Design the bar that props up the forearm of a hand-guided lifting arm. It runs from a rolling trolley to a pin on the forearm, and its two pivots are 980 mm apart.

- Near pivot: a bearing boss, 35 mm outside and 56.5 mm long, fixed across the bar's end.
- Far pivot: two fork plates with inner faces 50 mm apart, fixed to the bar's sides. They reach 155 mm back from the pivot.
- Between the fork plates swings the forearm, 50 mm high, which crosses the bar's line at 47 degrees or more. 
- Loads: 5.7 kN compression, and a sideways shove of 200 N at the load, which hangs up to 1.9 m out from the near pivot and up to 1.9 m off the bar's line. Another arm shares the shove, but allow for all of it here.
- Workshop air; 200 a year.

The sideways shove governs, not the compression, so the bar is wider than it is high. I saw it from S355 box tube, 50 mm wide, 30 mm high and 3 mm thick. The width matches the space between the fork plates, so they weld flat onto its sides.

If this bar took the whole shove, it would see 200 N x 1.9 m = 380 N m. On about 5,300 mm3 that is 72 MPa, and compression adds 13 MPa. The load hangs off the bar's line, so the shove also twists the bar, by up to 200 N x 1.9 m = 380 N m. On about 7,550 mm3 that is 50 MPa of shear. With all three at their worst, √(85² + 3 x 50²) = 121 MPa, a third of the steel's 355 MPa. Buckling would need about 105 kN by Johnson's formula; at a slenderness of 84, Euler's 125 kN is too high.

The tube is 904 mm long. It stops 65 mm short of the far pivot. At 47 degrees the forearm needs about 48 mm there, and 62 mm is left in front of the 3 mm end plug. The near end is notched to a 35.2 mm circle, so it saddles the boss and can be welded round it.

CAD program (FreeCAD, mm):

```python
"""Lower arm."""

import FreeCAD as App
import Part
from FreeCAD import Vector

RATIO = 8
UPPER_L = 1120
LINK_AT = UPPER_L / RATIO
LOWER_L = UPPER_L - LINK_AT
BOSS_D = 35
LOWER_TUBE = (30, 50, 3)
TUBE_R = 5
LOWER_COPE = 11
FORK_THROAT = 65


def rounded_bar(start, length, height, width, radius):
    """Bar along x, centred on the axis, with its long edges rounded."""
    bar = Part.makeBox(length, height, width, Vector(start, -height / 2, -width / 2))
    long_edges = [e for e in bar.Edges if e.BoundBox.XLength > length / 2]
    return bar.makeFillet(radius, long_edges)


def hollow_section(start, length, height, width, wall):
    outer = rounded_bar(start, length, height, width, TUBE_R)
    inner = rounded_bar(start, length, height - 2 * wall, width - 2 * wall, TUBE_R - wall)
    return outer.cut(inner)


def bore(shape, points, diameter, top):
    """Holes down from the face at height top."""
    depth = 500
    for x, y in points:
        cutter = Part.makeCylinder(diameter / 2, depth, Vector(x, y, top - depth))
        # Keep the cylinder's seam clear of the tube
        cutter.rotate(Vector(x, y, 0), Vector(0, 0, 1), 180)
        shape = shape.cut(cutter)
    return shape


section = LOWER_TUBE
start = LOWER_COPE
end = LOWER_L - FORK_THROAT
bosses = (0,)

part = hollow_section(start, end - start, *section)
part = bore(part, [(x, 0) for x in bosses], BOSS_D + 0.2, section[1])

result = part.removeSplitter()
Part.show(result)
```
